- Job: holds the skirt of a drone's plastic canopy to the hub floor, between two arm roots.
- Datum: hub centre, x outward through the panel's middle, z up from the floor's top face, in mm.
- Floor: M4 screws come up from below at (261, ±42).
- Canopy: its inner face is at x = 281 at z = 2 and leans inward by 3°. Two M4 screws enter from outside, 55 either side of the middle and 44 up that face from z = 2. Nobody can reach behind once the canopy is on.
- One panel in each aircraft also holds an antenna with an M6 thread, on the middle line 52 up the face. All panels are to be alike.
- Room: 132 between the arm roots.
- Load: canopy weight and rotor wash. Rain.
- 240 a year.

An angle does the job: a foot on the floor and a face that leans 3 degrees with the canopy. It is cut by laser from 2 mm 5052, which takes a 2 mm inside bend radius without cracking, and bent once on the brake.

The panel is 130 mm wide, so it just passes between the arm roots and leaves 7 mm of metal outside each canopy screw's hole. The face rises 68 mm above the floor, enough to surround the antenna hole.

Since nobody can hold a nut behind the canopy, all four screw holes are 5.4 mm, for self-clinching M4 nuts. Two in the foot take the floor screws and two in the face take the canopy's.

Every panel has the 6.6 mm antenna hole, so one part serves all four places. Two 32 x 42 mm windows lighten the face. They leave a 26 mm web round the antenna and 6 mm beside each canopy nut.

CAD program (FreeCAD, mm):

```python
"""Wall panel. Here z counts from the arms' axes, 38 mm above the floor's top face, so the brief's z = 0 is z = -38."""

import math
import FreeCAD as App
import Part
from FreeCAD import Vector

CLEAR = {2: 2.4, 3: 3.4, 4: 4.5, 5: 5.5, 6: 6.6, 8: 9, 10: 10.2}
FLOOR_Z = -38
PANEL_T, PANEL_W, PANEL_TOP, PANEL_FOOT, PANEL_BEND_R = 2, 130, 30, 252, 2
PANEL_SCREWS = [(261, -42), (261, 42)]
CLINCH = {4: (5.4, 7.9, 2)}  # self-clinching nuts: hole, body, height
COVER_SCREWS, WHIP_AT = [(-55, 44), (55, 44)], (0, 52)  # on a panel's face: along it, and up from the canopy's rim
CANOPY_FLAT = 281
CANOPY_RIM = -36
CANOPY_DRAFT = 3


def sin(degrees):
    return math.sin(math.radians(degrees))


def cos(degrees):
    return math.cos(math.radians(degrees))


def tan(degrees):
    return math.tan(math.radians(degrees))


PANEL_FACE = App.Placement(
    Vector(CANOPY_FLAT, 0, CANOPY_RIM),
    App.Rotation(Vector(0, 1, 0), Vector(-sin(CANOPY_DRAFT), 0, cos(CANOPY_DRAFT)), Vector(cos(CANOPY_DRAFT), 0, sin(CANOPY_DRAFT)), "ZXY"))


def panel(openings):
    """An angle that stands on the lower plate between two arm roots and leans with the canopy's skirt."""
    heel = [CANOPY_FLAT - (z - CANOPY_RIM) * tan(CANOPY_DRAFT) - inset / cos(CANOPY_DRAFT) for z, inset in ((FLOOR_Z, 0), (FLOOR_Z + PANEL_T, PANEL_T))]
    tips = [PANEL_FACE.multVec(Vector(0, PANEL_TOP - CANOPY_RIM, -inset)) for inset in (0, PANEL_T)]
    outer = Vector(heel[0], 0, FLOOR_Z)
    inner = Vector(heel[1], 0, FLOOR_Z + PANEL_T)
    foot = Vector(PANEL_FOOT, 0, FLOOR_Z)
    profile = Part.makePolygon([foot, outer, *tips, inner, foot + Vector(0, 0, PANEL_T), foot])
    profile.translate(Vector(0, -PANEL_W / 2, 0))
    angle = Part.Face(profile).extrude(Vector(0, PANEL_W, 0))
    for corner, radius in ((outer, PANEL_BEND_R + PANEL_T), (inner, PANEL_BEND_R)):
        bend = [e for e in angle.Edges if e.CenterOfMass.distanceToPoint(corner) < 0.01]
        angle = angle.makeFillet(radius, bend)

    holes = [Part.makeCylinder(CLINCH[4][0] / 2, PANEL_T, Vector(x, y, FLOOR_Z)) for x, y in PANEL_SCREWS]
    holes += [opening.transformed(PANEL_FACE.toMatrix()) for opening in openings]
    return angle.cut(holes)


def window(u, v, width, height, radius):
    """A cutter with rounded corners, centred on (u, v) of the panel's face."""
    box = Part.makeBox(width, height, 2 * DEPTH, Vector(u - width / 2, v - height / 2, -DEPTH))
    corners = [e for e in box.Edges if e.BoundBox.ZLength > DEPTH]
    return box.makeFillet(radius, corners)


DEPTH = PANEL_T + 1  # each way from the panel's face

openings = [Part.makeCylinder(CLINCH[4][0] / 2, 2 * DEPTH, Vector(u, v, -DEPTH)) for u, v in COVER_SCREWS]
openings.append(Part.makeCylinder(CLEAR[6] / 2, 2 * DEPTH, Vector(*WHIP_AT, -DEPTH)))
openings += [window(u, v, 32, 42, 8) for u, v in ((-29, 34), (29, 34))]

result = panel(openings)
Part.show(result)
```
